Design the load-carrying body of a ball carriage that straddles a rail 12 mm wide and 8 high. Measure up from the rail's foot and out from its mid-plane.

- A table bolts on top, 13 up, with four M3 screws on 20 x 20 that need 3.5 of full thread. Overall width is 27.
- A base shoulder 2.5 high passes underneath.
- Balls of 2.381 mm roll between rail and body, centred 6.2 out and 5.7 up, with contact at 45 degrees. They return unloaded, 10.7 out at the same height.
- There must be room for twelve fully loaded balls a side; they enter from both ends.
- A cap covers each end. Its M2 screws, 7 out and 10.2 up, reach 4.2 in; its 1.4 mm pins, 11.5 out and 9.5 up, are 0.9 long.
- Loads: 5 kN down, 1 kN up, 5 N m of tilt about the rail.
- 50,000 a year. The saw cannot cut bar shorter than four widths.

Hard tracks and tough threads in one piece point to 16MnCr5, case hardened with the threads left soft, then ground. The section is constant, so it starts as drawn profile. Four widths are 108 mm, so blocks are parted off a longer stick and their ends milled.

The length is 32.4 mm. The last 1.5 mm of each track falls away by 0.75 degrees to load balls gently, and the remaining 29.4 mm holds twelve.

At 5 kN each row pushes its leg outward with 2500 N. The roof over the rail is 4.2 mm thick, and the push acts 4.9 mm below its middle: 2500 x 4.9 / (32.4 x 4.2² / 6) = 129 MPa in bending, modest for this steel.

The return bores are 2.7 mm, 0.32 mm wider than a ball. The M3 holes have flat floors and stop 0.85 mm above them. A relief 0.3 mm deep leaves two lands on top, so less is ground.

CAD program (build123d, mm):

```python
"""Long block."""

from math import radians, tan
from build123d import *

EDGE, MOUTH = 0.4, 0.2  # chamfers of long edges and of holes
DRILL_POINT, FLAT_POINT = 140, 180  # floors of blind holes
BALL_D = 2.381  # 3/32 inch
BALL_Y, BALL_Z = 6.2, 5.7
ARC_R, CONTACT_ANGLE = 0.525 * BALL_D, 45  # gothic arch
CROWN_L, CROWN_ANGLE = 1.5, 0.75  # run-in at each end of a block's raceways
TURN_R, PASSAGE_D, EASE_D = 2.25, 2.7, 3  # turns, return bores and their lead-ins
RETURN_Y = BALL_Y + 2 * TURN_R
BLOCK_W, BLOCK_TOP, BLOCK_BOTTOM = 27, 13, 3
LONG_L = 32.4
MOUNT_ACROSS = 20
LONG_ALONG = 20
MOUNT_D, MOUNT_PITCH = 3, 0.5
MOUNT_TAPPED, MOUNT_DRILLED = 4.25, 5.1  # 3.5 of full thread and the tap's lead
RELIEF_W, RELIEF_DEPTH = 12, 0.3
TUNNEL_W, TUNNEL_TOP, TUNNEL_R = 2 * BALL_Y, 8.5, 0.5  # the raceways' edges reach to the balls' centres
SCREW_D = 2
SCREW_PITCH = 0.4
SCREW_Y, SCREW_Z = 7, 10.2
SCREW_TAPPED = 4.8
SCREW_DRILLED = 5.8
PIN_D = 1.5
PIN_Y = 11.5
PIN_Z = 9.5
PIN_DRILLED = 1.1
ON_BASE = (Align.CENTER, Align.MIN)


def both_sides(y, z):
    return [(y, z), (-y, z)]


def arch(stock=0):
    """Four arcs round a ball row: two belong to the rail, two to the block."""
    with BuildSketch() as arcs:
        Circle(BALL_D)
        for centre in PolarLocations(ARC_R - BALL_D / 2, 4, CONTACT_ANGLE).locations:
            with Locations(centre):
                Circle(ARC_R - stock, mode=Mode.INTERSECT)
    return arcs.sketch


def block_section(stock=0):
    raceway = arch(stock)
    with BuildSketch() as section:
        with Locations((0, BLOCK_BOTTOM)):
            Rectangle(BLOCK_W + 2 * stock, BLOCK_TOP - BLOCK_BOTTOM + stock, align=ON_BASE)
        chamfer(section.vertices().group_by(Axis.Y)[-1], EDGE + 2 * stock)
        chamfer(section.vertices().group_by(Axis.Y)[0], EDGE + stock)
        with Locations((0, BLOCK_TOP)):
            Trapezoid(RELIEF_W + 2 * RELIEF_DEPTH, 2 * RELIEF_DEPTH, 45, rotation=180, mode=Mode.SUBTRACT)
        RectangleRounded(TUNNEL_W, TUNNEL_TOP, TUNNEL_R, align=ON_BASE, mode=Mode.SUBTRACT)
        with Locations(both_sides(BALL_Y, BALL_Z)):
            add(raceway, mode=Mode.SUBTRACT)
    return section.sketch


def blind_hole(d, depth, thread_d=0, tapped=0, point=DRILL_POINT):
    """A drilled hole along -z, with its thread and chamfer if it is tapped."""
    r, major = d / 2, thread_d / 2
    mouth = [(major + MOUTH, 0), (major, -MOUTH), (major, -tapped), (r, -tapped)] if tapped else [(r, 0)]
    with BuildPart() as hole:
        with BuildSketch(Plane.XZ):
            Polygon((0, 0), *mouth, (r, -depth), (0, -depth - r / tan(radians(point / 2))), align=None)
        revolve(axis=Axis.Z)
    return hole.part


def ends(x, length):
    """The two end faces of a block at x, each with its +x pointing outward."""
    return [Location((x, 0, 0), (0, 0, angle)) * Pos(length / 2, 0, 0) for angle in (180, 0)]


length = LONG_L
along = LONG_ALONG

section, raceway = block_section(), arch()
mount_hole = blind_hole(MOUNT_D - MOUNT_PITCH, MOUNT_DRILLED, MOUNT_D, MOUNT_TAPPED, FLAT_POINT)
screw_hole = blind_hole(SCREW_D - SCREW_PITCH, SCREW_DRILLED, SCREW_D, SCREW_TAPPED)
pin_hole = blind_hole(PIN_D, PIN_DRILLED)
with BuildPart() as body:
    with BuildSketch(Plane.YZ):
        add(section)
    extrude(amount=length / 2, both=True)
    # Crowning: the raceways fall away toward the ends, so that a ball takes up its load gradually
    with BuildSketch(*[Plane(end * Location((-CROWN_L, side * BALL_Y, BALL_Z), side * CROWN_ANGLE) * Plane.YZ.location)
                       for end in ends(0, length) for side in (1, -1)]):
        add(raceway)
    extrude(amount=2 * CROWN_L, both=True, mode=Mode.SUBTRACT)
    with Locations((0, 0, BLOCK_TOP)), GridLocations(along, MOUNT_ACROSS, 2, 2):
        add(mount_hole, mode=Mode.SUBTRACT)
    with Locations([end * Plane.YZ.location for end in ends(0, length)]):
        with Locations(both_sides(RETURN_Y, BALL_Z)):
            Hole(PASSAGE_D / 2)
        with Locations(both_sides(RETURN_Y, BALL_Z) + both_sides(BALL_Y, BALL_Z)):
            Cone(0, EASE_D, EASE_D, mode=Mode.SUBTRACT)
        with Locations(both_sides(SCREW_Y, SCREW_Z)):
            add(screw_hole, mode=Mode.SUBTRACT)
        with Locations(both_sides(PIN_Y, PIN_Z)):
            add(pin_hole, mode=Mode.SUBTRACT)

result = body.part
```
